As the cover of a throttle's gear case is pushed on, its circuit board has to connect with the motor by itself. Each of the motor's two flat tabs needs one connector on the board, so 400,000 a year. The tab is 0.8 mm thick and 2.8 mm wide, points straight at the board and ends 4 mm above it; the motor's body begins at 12.5 mm. It can stand 0.35 mm off centre across its thickness. The board is 1 mm thick, with 1 mm of room below, and has two 1.2 mm holes 6.95 mm apart, in line with the tab's width and centred on it. Up to 10 A flows at stall, under engine vibration and at -40 to 140 °C.

Two leaves that squeeze the tab from both sides keep contact when it stands off centre, so I form a clip from 0.35 mm phosphor bronze, which springs and conducts well, and tin it.

Each leaf is 4 mm wide and touches the tab about 9 mm from its root. The bend at the root and the base flex with it, which leaves roughly 5 N/mm. Formed about 0.4 mm past its fitted position, it presses with about 2 N. That travel also exceeds the 0.35 mm error, so neither leaf lets go. The tips flare to a mouth of about 1.6 mm (2.6 mm once fitted) to catch the tab, and grip it 6 mm above its end. A tab 0.35 mm off centre needs 1.5 mm, so the mouth must not be formed any narrower.

The blank is a cross. Its other two arms bend down as 1 mm wide legs through the board's holes and show 0.6 mm below for solder. Two legs stop the clip from twisting and share the current. Once soldered, they hold the base 1 mm above the board. A 1 mm spacer under the base sets that height during soldering, as the legs' bends could sink 0.5 mm into the holes.

The model, in CadQuery:

```python
"""Motor contact, drawn as fitted on the tab; the free leaves are formed about 0.4 further in.

Each leaf presses on the motor's tab with about 2 N, and still touches it 0.35 off centre.
z = 0 is the underside of the base, 1.05 above the board; the leaves rise toward the motor.
"""

import cadquery as cq

CONTACT_T, CONTACT_R, CONTACT_W, LEG_R, LEG_W = 0.35, 0.7, 4, 1.05, 1
LEAF_RUN, LEG_RUN = (1.4, -40, 7.9, 98, 1.6, 98, 7.9, -40, 1.4), (1.6, 90, 4.5, 90, 1.6)


def strip(run, thickness, radius, width, base):
    """A bent strip from (flat, bend, flat, ...), its width along x; the flat run[base] lies on z = 0, centred on y = 0."""
    body = cq.Workplane("XY").box(width, run[base], thickness, centered=(True, True, False))
    for turn, way, steps in ((0, 1, run[base + 1:]), (180, -1, run[base - 1::-1])):
        end = cq.Location((0, way * run[base] / 2, thickness / 2)) * cq.Location((0, 0, 0), (0, 0, 1), turn)
        for angle, flat in zip(steps[::2], steps[1::2]):
            # the bend's axis lies above the strip for a bend up, below it for a bend down
            axis_z = (radius + thickness / 2) * (1 if angle > 0 else -1)
            bend = (
                cq.Workplane("XZ")
                .rect(width, thickness)
                .revolve(abs(angle), (0, axis_z, 0), (angle, axis_z, 0))
            )
            body = body.union(bend.val().moved(end))

            end = (
                end
                * cq.Location((0, 0, axis_z))
                * cq.Location((0, 0, 0), (1, 0, 0), angle)
                * cq.Location((0, 0, -axis_z))
            )
            leaf = cq.Workplane("XY").box(width, flat, thickness, centered=(True, False, True))
            body = body.union(leaf.val().moved(end))
            end = end * cq.Location((0, flat, 0))
    return body


legs = (
    strip(LEG_RUN, CONTACT_T, LEG_R, LEG_W, 2)
    .rotate((0, 0, 0), (0, 0, 1), 90)
    .rotate((0, 0, 0), (1, 0, 0), 180)
    .translate((0, 0, CONTACT_T))
)
contact = strip(LEAF_RUN, CONTACT_T, CONTACT_R, CONTACT_W, 4).union(legs)

result = contact
```
